A walking robot's battery hangs on its belly hatch, and both come off together by hand.

Datum: centre of the belly plate's inner face, z outward.
- The opening is 128 x 35.5 mm with 1.5 mm corners, plus two side slots 14 mm wide out to y = ±31. The seats are at z = 8; inward of them the opening is only 123 mm long. Its long edges have notches for the straps, 13 mm wide at x = ±26, out to y = ±18.8. A finger notch 18 mm wide at each end reaches x = ±77.5.
- M3 threads at (0, ±24) start at z = 8. The thumb screws have 10 mm of thread and a 6 mm collar.
- The outside continues the belly's dome, which is about 17 mm high at the centre.
- Battery: 105 x 34 x 17 mm, 125 g, lying against the inner side at z = 8, centred at x = 5. It must not slide lengthwise.
- Two hook-and-loop straps, 12 x 1.3 mm, go round battery and hatch. They must not stand out from the dome.
- Mass matters: the robot is over its limit.
- 20 a year.

The load is small, 125 g or 1.2 N, so fit and mass decide the shape. The hatch is cut from the same dome as the belly and printed in PA12 powder. It has 0.3 mm of play all round, so it drops in after painting.

Two lugs carry the thumb screws, with 5 mm of material under each head; that leaves 5 mm of thread for the insert. The straps lie in grooves 13 mm wide, 4 mm above the battery's face, and pass through notches in the edges. Two stops, 3 mm high, stand 0.5 mm off the battery's ends.

At the centre a solid hatch would be 9 mm thick. Three pockets on the battery's side, 6.6 and 4.2 mm deep, leave 2 to 4 mm of skin. They stop short of the strap grooves, so the straps pull on full material.

CAD program (CadQuery, mm):

```python
"""Battery hatch."""

from math import atan2, cos, dist, hypot, pi, sin, sqrt
import cadquery as cq

UP = (True, True, False)
HIP_X = 85
HIP_Y = 53.5
RIM = 1.5
DOME = [  # height; centre of the corner lobe; of the side lobe; centre and radius of the scallop; radius of the hollow ends; how far the scallop's rolled lip stands out
    (RIM, (HIP_X, HIP_Y), HIP_Y, (HIP_X / 2, 54), 21.5, 187, 0),
    (4, (83.5, 54), 50.5, (43, 54), 23.5, 180, 1.8),
    (5.2, (81.5, 51.5), 48.5, (43, 54), 24.4, 177, 1.6),
    (6.3, (79, 47.5), 46, (43.5, 54.5), 25.5, 175, 0),
    (7.4, (76, 41.5), 43, (44, 54.5), 26.5, 172, 0),
    (8.6, (72, 34), 40, (44.5, 55), 28, 170, 0),
    (11, (60, 20), 32, (46, 56), 32, 170, 0),
    (13.5, (42, 10.5), 21, (49, 60), 39.5, 170, 0),
    (15.3, (22, 6), 9, (62, 74), 61.5, 170, 0),
]
CROWN_R, CROWN_Z, CROWN_RISE = 32, 16.3, 0.9
BATTERY_L = 105
BATTERY_W = 34
BATTERY_X = 5
BATTERY_SUNK = 8
BAY_L, BAY_W, BAY_R = 123, 35.5, 1.5
HATCH_PLAY, HATCH_LEDGE, HATCH_WING, HATCH_STOP = 0.3, 2.5, 14, (2, 8, 3)
HATCH_SCREW_Y, HATCH_SCREW_SEAT = 24, 13
HATCH_POCKET_W, HATCH_POCKETS = 29, [(0, 35, 6.6), (-41, 13, 4.2), (41, 13, 4.2)]  # middle, length, depth
HATCH_SCREWS = [(0, side * HATCH_SCREW_Y) for side in (1, -1)]
TIE_X, TIE_W, TIE_T, TIE_FLOOR = 26, 12, 1.3, 4


def contour(corner, side_y, scallop, scallop_r, end_r, lip):
    """Points round six lobes joined by tangent hollow arcs; the lip fades out toward the lobes."""
    corner_r, side_r = dist(corner, scallop) - scallop_r, dist((0, side_y), scallop) - scallop_r
    end_x = corner[0] + sqrt((end_r + corner_r) ** 2 - corner[1] ** 2)
    to_end = atan2(corner[1], end_x - corner[0])
    from_corner = atan2(scallop[1] - corner[1], scallop[0] - corner[0]) % (2 * pi)
    from_side = atan2(scallop[1] - side_y, scallop[0])
    arcs = [(end_x, 0, end_r, 0, pi, pi - to_end, 3), (*corner, corner_r, 0, -to_end, from_corner, 5),
            (*scallop, scallop_r, lip, from_corner - pi, from_side - pi, 5), (0, side_y, side_r, 0, from_side, pi / 2, 3)]
    spokes = [(x, y, r - out * sin(pi * k / n), a + (b - a) * k / n) for x, y, r, out, a, b, n in arcs for k in range(n)]
    quarter = [(x + r * cos(turn), y + r * sin(turn)) for x, y, r, turn in spokes]
    half = quarter + [(0, side_y + side_r)] + [(-x, y) for x, y in quarter[:0:-1]]
    return half + [(-x, -y) for x, y in half]


def ring(points):
    """A smooth closed curve."""
    edge = cq.Edge.makeSpline([cq.Vector(*p) for p in points], periodic=True, parameters=list(range(len(points) + 1)))
    return cq.Wire.assembleEdges([edge])


def swell():
    """The belly plate's six-lobed dome, solid, on its flat face."""
    levels = [[(x, y, z) for x, y in contour(*row)] for z, *row in DOME]
    levels.append([(CROWN_R * x / hypot(x, y), CROWN_R * y / hypot(x, y), CROWN_Z) for x, y, _ in levels[-1]])
    plate = cq.Workplane(obj=cq.Solid.makeLoft([ring(level) for level in levels]))
    crown_edge = CROWN_R - 0.5
    half_turn = atan2(CROWN_RISE, crown_edge)
    sphere_r = crown_edge / sin(2 * half_turn)
    crown = (
        cq.Workplane("XZ")
        .moveTo(0, CROWN_Z + CROWN_RISE)
        .threePointArc(
            (sphere_r * sin(half_turn), CROWN_Z + CROWN_RISE - sphere_r * (1 - cos(half_turn))),
            (crown_edge, CROWN_Z),
        )
        .lineTo(0, CROWN_Z)
        .close()
        .revolve(360, (0, 0), (0, 1))
    )
    return plate.union(crown)


def button_head_holes(places, seat):
    """Holes for the M3 thumb screws, counterbored for their collars, through the dome."""
    collars = cq.Workplane("XY", origin=(0, 0, seat)).pushPoints(places).circle(3.2).extrude(CROWN_Z)
    return cq.Workplane("XY").pushPoints(places).circle(1.7).extrude(CROWN_Z).union(collars)


def hatch_room(play):
    """The battery hatch's share of the belly's dome: it seats on a ledge at each end and under two wings."""
    base = cq.Workplane("XY", origin=(0, 0, BATTERY_SUNK))
    wing_w = HATCH_WING - 2 * play
    wings = base.slot2D(2 * HATCH_SCREW_Y + wing_w, wing_w, 90).extrude(CROWN_Z)
    return (
        base.rect(BAY_L + 2 * (HATCH_LEDGE - play), BAY_W - 2 * play)
        .extrude(CROWN_Z)
        .edges("|Z")
        .fillet(BAY_R)
        .union(wings)
    )


def tie_notches():
    return (
        cq.Workplane("XY")
        .rarray(2 * TIE_X, BATTERY_W + TIE_T, 2, 2)
        .box(TIE_W + 1, TIE_T + 1, 2 * CROWN_Z, centered=UP)
    )


tie_grooves = (
    cq.Workplane("XY", origin=(0, 0, BATTERY_SUNK + TIE_FLOOR))
    .pushPoints([(-TIE_X, 0), (TIE_X, 0)])
    .box(TIE_W + 1, BAY_W, CROWN_Z, centered=UP)
)
stop_x = (BATTERY_L + 1 + HATCH_STOP[0]) / 2
stops = (
    cq.Workplane("XY", origin=(BATTERY_X, 0, BATTERY_SUNK - HATCH_STOP[2]))
    .pushPoints([(-stop_x, 0), (stop_x, 0)])
    .box(*HATCH_STOP, centered=UP)
)

# The middle of the belly's dome; z = 0 is the belly plate's inner face, z runs outward. The battery is strapped to the hatch's flat side, at z = 8
hatch = (
    swell()
    .intersect(hatch_room(HATCH_PLAY))
    .cut(tie_notches())
    .cut(tie_grooves)  # the ties lie in these grooves
    .union(stops)
)
for x, length, depth in HATCH_POCKETS:
    hatch = hatch.cut(
        cq.Workplane("XY", origin=(x, 0, BATTERY_SUNK)).box(length, HATCH_POCKET_W, depth, centered=UP)
    )
hatch = hatch.cut(button_head_holes(HATCH_SCREWS, HATCH_SCREW_SEAT))

result = hatch
```
